A collet chuck's clamping nut has an outer shell that turns on balls round a ring which stands still on the collet. Design the shell. Measure x from its front face, along its axis.

- Chuck nose: thread M48 × 2. At full stroke its end face is at x = 8.5 mm and an unthreaded 48 mm neck begins at x = 32 mm.
- Balls: 35 of 4 mm, on a 45.5 mm circle at x = 4.5 mm.
- Inner ring: 45 mm across in front of the balls, 45.7 mm behind them to x = 8.5 mm; put in from the rear. Its race has a 2.09 mm radius, centred 22.83 mm from the axis.
- Balls enter radially; a plug then closes the way: stem 4.82 mm, head 5.2 mm, 45° shoulder starting 27.4 mm from the axis.
- Turned by a 58–62 mm hook wrench at up to 100 N·m.
- Thrust: 33 kN clamping, 10 kN releasing.
- Coolant and chips all round; 1,500 a year.

The race wants a hard skin and the thread a tough core, so I take 16MnCr5, turned from hollow bar, with the thread stopped off while the race is cased and then ground.

The race has a 2.09 mm radius centred 22.67 mm out. With the ring's race that leaves 4.02 mm for a 4 mm ball, so 0.04 mm of play on the diameter. In front of the balls the bore is 45.3 mm, which carries the clamping flank up to 90°; behind them it is 46 mm, so the ring can enter.

A 4 mm wide relief ends the thread, which then runs 17.5 mm to the back face at x = 30.

The outside is 60 mm for the wrench. Four pockets, 8 mm wide and 3 mm deep, are sunk with a 25 mm disc cutter and leave 3 mm of wall over the thread.

The loading hole is 4.8 mm, which passes a ball freely and gives the plug 0.02 mm of interference. It keeps 2.1 mm of metal to the front face.

The part in OpenSCAD (millimetres):

```openscad
// Nut shell.

$fn = 96;
eps = 0.01;

EDGE = 0.3;
THREAD_D = 48;
NUT_D = 60;
NUT_L = 30;
NUT_FACE_D = 54;
NUT_CONE = 32;
NUT_MOUTH = 45.3;
NUT_CONE_L = (NUT_D - NUT_FACE_D) / 2 / tan(NUT_CONE);
NUT_BORE = 46;
NUT_RELIEF_D = 48.4;
NUT_RELIEF_X = 8.5;
NUT_RELIEF_W = 4;
NUT_BACK_CHAMFER = 1.5;
POCKETS = 4;
POCKET_X = 17;
POCKET_W = 8;
POCKET_DEPTH = 3;
POCKET_R = 12.5;
BALL_CIRCLE = 45.5;
RACE_X = 4.5;
RACE_R = 2.09;
RACE_SHIFT = 0.08;  // 0.17 of end play, and contact at 53 degrees under load
PLUG_HEAD_D = 5.2;
PLUG_ANGLE = 45;
PLUG_D = 4.8;
PLUG_HEAD_L = 2.5;
PLUG_L = 6.5;
PLUG_HEAD_PLAY = 0.2;

outside = NUT_D / 2;
mouth = NUT_MOUTH / 2;
bore = NUT_BORE / 2;
thread = THREAD_D / 2;

// Half section: x along the axis, y outwards
module section() {
    difference() {
        polygon([
            [0, mouth + EDGE], [EDGE, mouth], [RACE_X, mouth], [RACE_X, bore],
            [NUT_RELIEF_X, bore], [NUT_RELIEF_X, thread],
            [NUT_L - EDGE, thread], [NUT_L, thread + EDGE],
            [NUT_L, outside - NUT_BACK_CHAMFER], [NUT_L - NUT_BACK_CHAMFER, outside],
            [NUT_CONE_L, outside], [0, NUT_FACE_D / 2]
        ]);
        translate([NUT_RELIEF_X, 0])
            square([NUT_RELIEF_W, NUT_RELIEF_D / 2]);
        translate([RACE_X, BALL_CIRCLE / 2 - RACE_SHIFT])
            circle(RACE_R);
    }
}

module pocket() {
    translate([POCKET_X, 0, outside - POCKET_DEPTH + POCKET_R])
        rotate([90, 0, 0])
            cylinder(r = POCKET_R, h = POCKET_W, center = true);
}

// Stepped hole with a 45 degree seat under the plug's head
module plug_hole() {
    head = (PLUG_HEAD_D + PLUG_HEAD_PLAY) / 2;
    rotate_extrude()
        polygon([
            [0, -PLUG_L], [PLUG_D / 2, -PLUG_L],
            [PLUG_D / 2, PLUG_D / 2 - head], [head, 0],
            [head, PLUG_HEAD_L + eps], [0, PLUG_HEAD_L + eps]
        ]);
}

difference() {
    rotate([0, 90, 0])
        rotate_extrude()
            mirror([1, -1])
                section();

    // Wrench pockets and the stepped hole through which the balls go in
    for (k = [0 : POCKETS - 1])
        rotate([k * 360 / POCKETS, 0, 0])
            pocket();
    rotate([PLUG_ANGLE, 0, 0])
        translate([RACE_X, 0, outside - PLUG_HEAD_L])
            plug_hole();
}
```
